- Needed: 4,000 a year, two for each charging post.
- Job: closes one end of the post's hollow plinth and gives a spanner access to the anchors.
- Datum: ground level, in the middle of the joint with the plinth's skin; y across, z up, x outward.
- The skin's edge is 330 wide and 55 high, of 1.5 mm sheet, with top corners of R35. The cap is welded to it and dressed flush.
- Two M12 anchor nuts (19 across flats) stand 37.5 inside the joint at y = ±110, on a plate whose top is at z = 6. A spanner must swing 60 degrees on each.
- A flat hatch with round ends, 304 × 40, centred at z = 24, covers the access. Its M5 screws at y = ±143 go into press-in nuts with a 6.4 shank.
- Water inside must escape at ground level.
- Feet and mowers touch it.

The rim curves round two corners, which a brake can't fold, and 4,000 a year carry a press tool. I choose 1.5 mm DC01, a drawing steel. The blank is cut with its holes, then the rim is wiped down on three sides with a straight leg of 3 mm to spare, without which its edge wouldn't bend fully, and trimmed back to the end of the curve. The bottom edge stays open on the ground.

The rim turns with an outside radius of 5 and ends where it meets the skin, so the cap stands out only 5 mm and leaves no sharp edge.

Each spanner way is 90 × 32, centred at y = ±90 and z = 24. It spans y = 45 to 135, which takes in the anchor at 110 and leaves most of the swing toward the middle. In height it runs from 8 to 40, so the hatch laps it by 4 above and below. A drain 30 wide and 3 high is cut in the bottom edge.

The part in OpenSCAD (millimetres):

```openscad
// Base end. Its rounded rim runs into the plinth's skin.
// Drawn lying on its open side: x runs across, y up from the ground and z outward (the brief's y, z and x).

$fn = 192;

T = 1.5;  // sheet of the enclosure
CLINCH_5_SHANK = 6.4;
BASE_D = 330;
BASE_H = 55;
BASE_R = 35;
BASE_EDGE_R = 5;
BASE_DRAIN = [30, 6];
HATCH_Z = 24;
HATCH_PITCH = 286;
ANCHOR_WAY = [90, 32];  // a 19 spanner swings 60 degrees in it
ANCHOR_WAY_Y = 90;
ANCHOR_WAY_R = 5;
PORTS = [-1, 1];  // the two sides of the middle
eps = 0.01;

// Half the section of the rim, w wide, with its upper corner rounded by r.
module rim_section(w, r, run_out) {
    intersection() {
        hull() {
            translate([w - r, 0]) circle(r);
            square([w - r, r]);
            translate([0, -r]) square([w, r]);
        }
        translate([0, -run_out]) square([w, r + run_out]);
    }
}

// The solid end of the base, so far inside its skin; it may run on below the floor (y = 0) and behind the seam (z = 0).
module base_end_form(inset, run_out = 0) {
    corner_r = BASE_R - inset;
    edge_r = BASE_EDGE_R - inset;
    corner_y = BASE_H - BASE_R;
    hull()
        for (side = [0, 1])
            mirror([side, 0, 0])
                translate([BASE_D / 2 - BASE_R, corner_y, 0]) {
                    rotate_extrude(angle = 180)
                        rim_section(corner_r, edge_r, run_out);
                    rotate([90, 0, 0])
                        linear_extrude(corner_y + run_out)
                            rim_section(corner_r, edge_r, run_out);
                }
}

// The drain, the ways to two anchors, and the holes of the hatch's nuts.
module base_end_holes() {
    hull()
        for (i = [-1, 1])
            translate([i * (BASE_DRAIN[0] - BASE_DRAIN[1]) / 2, 0])
                circle(d = BASE_DRAIN[1]);
    for (i = PORTS) {
        translate([i * ANCHOR_WAY_Y, HATCH_Z])
            offset(r = ANCHOR_WAY_R)
                square([ANCHOR_WAY[0] - 2 * ANCHOR_WAY_R, ANCHOR_WAY[1] - 2 * ANCHOR_WAY_R], center = true);
        translate([i * HATCH_PITCH / 2, HATCH_Z])
            circle(d = CLINCH_5_SHANK);
    }
}

difference() {
    base_end_form(0);
    base_end_form(T, eps);
    translate([0, 0, -eps])
        linear_extrude(BASE_EDGE_R + 2 * eps)
            base_end_holes();
}
```
